Each of the two mop drives in a cleaning robot needs a top for its gear case.
- Datum: the output spindle's axis at the joint face, z up.
- Spindle: 3 mm journal up to z 2.5, in a 3 x 6 x 3 mm bronze bush. At the motor's peak the gear pushes it sideways with 21 N. The output gear's upper face is at z -0.5.
- Three fixed 2 mm gear pins end at z 2.3: (7.6, -13.2), (19.4, -21.4), (32.4, -15.3). The gears on them end at z -0.5, -6.0 and -9.5. All need about 0.25 mm of play above them.
- The motor's pinion, at (31.2, -1.0), must be covered too.
- The case offers bosses for 2.2 mm screws at (-5.2, 14.4), (46.3, -21.8) and (10.6, -34.0). Its wall runs 13.7 mm from the shafts' centres.
- The robot's upper deck is 5.6 mm above the joint.
- Grease inside, damp air outside.
- 600,000 a year.

Height decides this piece: only 5.6 mm is free above the joint, and the bush and pin ends have to fit into it. I keep the plate at 1.8 mm and add height only where a shaft ends.

The bush sits in a 10 mm boss that rises to z = 4.2, which leaves 1.4 mm to the deck. Its seat is 5.92 mm for a light press. At 21 N the nylon sees 21/(6 x 3) = 1.2 MPa.

Three 4.4 mm posts hang down to z = -0.25, -5.75 and -9.25. They set the gears' end play and hold the pins near the load. The pin seats end at z = 2.4, under caps that reach z = 3.0.

The outline follows the case wall, with a round ear at each screw. PA6-GF30 keeps the shaft centres true, and injection moulding forms plate, posts and seats in one shot, with a plain parting at the joint face.

The model, in OpenSCAD:

```openscad
// Mop lid. Here z = 0 is the outside of the case's motor wall; the brief's joint face lies at z = 18.3.

$fn = 96;
eps = 0.01;

SKIN = 1.8;
DRAFT = 1;
LEAD_IN = 0.3;
SMALL_CLEAR = 2.5;
SMALL_BOSS = 5;
PRESS = 0.08;  // of steel and bronze in a moulding; each such piece is also knurled or shut in
FINE = 0.6;
COARSE = 0.8;
PINION_Z = 12;
WHEEL_Z = 36;
OUTPUT_Z = 26;
FACE = 3;
LEVEL = 3.5;
OUTPUT_FACE = 5;
FIRST_LEVEL = 2.3;
END_FLOAT = 0.25;
PIN_FLOOR = 0.6;
FINE_CD = FINE * (PINION_Z + WHEEL_Z) / 2;
COARSE_CD = COARSE * (PINION_Z + OUTPUT_Z) / 2;
CASE_R = 14;
EAR_R = 15.3;
GEAR_PIN = 2;
JOURNAL_L = 3;
SMALL_BUSH_D = 6;

function polar(r, angle, centre = [0, 0]) = centre + r * [cos(angle), sin(angle)];
function lean(height, draft = DRAFT) = abs(height) * tan(draft);

// The output is at the origin, the motor on the outside of the wall z = 0, the lid above.
// 58.5 : 1
coarse_pin = polar(COARSE_CD, -60);
fine_pin_1 = polar(FINE_CD, -35, coarse_pin);
fine_pin_2 = polar(FINE_CD, 25, fine_pin_1);
motor = polar(FINE_CD, 95, fine_pin_2);
pins = [coarse_pin, fine_pin_1, fine_pin_2];
axes = [[0, 0], coarse_pin, fine_pin_1, fine_pin_2, motor];
ears = [
    polar(EAR_R, 110),
    polar(EAR_R, -25, fine_pin_2),
    polar(EAR_R, -125, fine_pin_1)
];

output_z = FIRST_LEVEL + 3 * LEVEL;
rim = output_z + OUTPUT_FACE + 2 * END_FLOAT;
top = rim + SKIN;
middle = rim + SKIN / 2;  // posts are rooted here, inside the plate
pin_l = 2 * ceil((top - PIN_FLOOR - 0.1) / 2);  // 2 or more in case and lid
pin_end = PIN_FLOOR + pin_l + 0.1;
thrust = rim - END_FLOAT;

// Lower ends of the pin posts, just clear of their clusters
tips = [
    FIRST_LEVEL + 2 * LEVEL + FACE + OUTPUT_FACE + 0.5 + END_FLOAT,
    FIRST_LEVEL + LEVEL + FACE + LEVEL + END_FLOAT,
    FIRST_LEVEL + FACE + LEVEL + END_FLOAT
];

// The outline of a belt laid round the axes.
module outline(r) {
    hull()
        for (p = axes) translate(p) circle(r);
}

// A round post from z0, d across at its tip z1.
module post(at, d, z0, z1) {
    h = abs(z1 - z0);
    translate([at[0], at[1], z0])
        mirror([0, 0, z1 < z0 ? 1 : 0])
            cylinder(h = h, r1 = d / 2 + lean(h), r2 = d / 2);
}

// A bore with a lead-in at its mouth z0.
module seat(at, d, z0, z1) {
    r = d / 2;
    translate(at)
        rotate_extrude()
            polygon([
                [0, z0 - eps], [r + LEAD_IN, z0 - eps], [r + LEAD_IN, z0],
                [r, z0 + LEAD_IN], [r, z1], [0, z1]
            ]);
}

// Plate and ears
module plate() {
    translate([0, 0, rim])
        linear_extrude(SKIN)
            difference() {
                union() {
                    outline(CASE_R - lean(rim));
                    for (p = ears) translate(p) circle(d = SMALL_BOSS);
                }
                for (p = ears) translate(p) circle(d = SMALL_CLEAR);
            }
}

// Features of every gear lid: plate, ears, pin posts, and the seat of the bush on the output's journal.
module gear_lid() {
    difference() {
        union() {
            plate();
            for (i = [0 : len(pins) - 1]) {
                post(pins[i], 4.4, middle, pin_end + PIN_FLOOR);
                post(pins[i], 4.4, middle, tips[i]);
            }
            post([0, 0], 9, middle, thrust);
            post([0, 0], 10, middle, top + 2.4);
        }
        for (i = [0 : len(pins) - 1])
            seat(pins[i], GEAR_PIN + 0.05, tips[i], pin_end);
        seat([0, 0], SMALL_BUSH_D - PRESS, thrust, thrust + JOURNAL_L + 0.2);
    }
}

gear_lid();
```
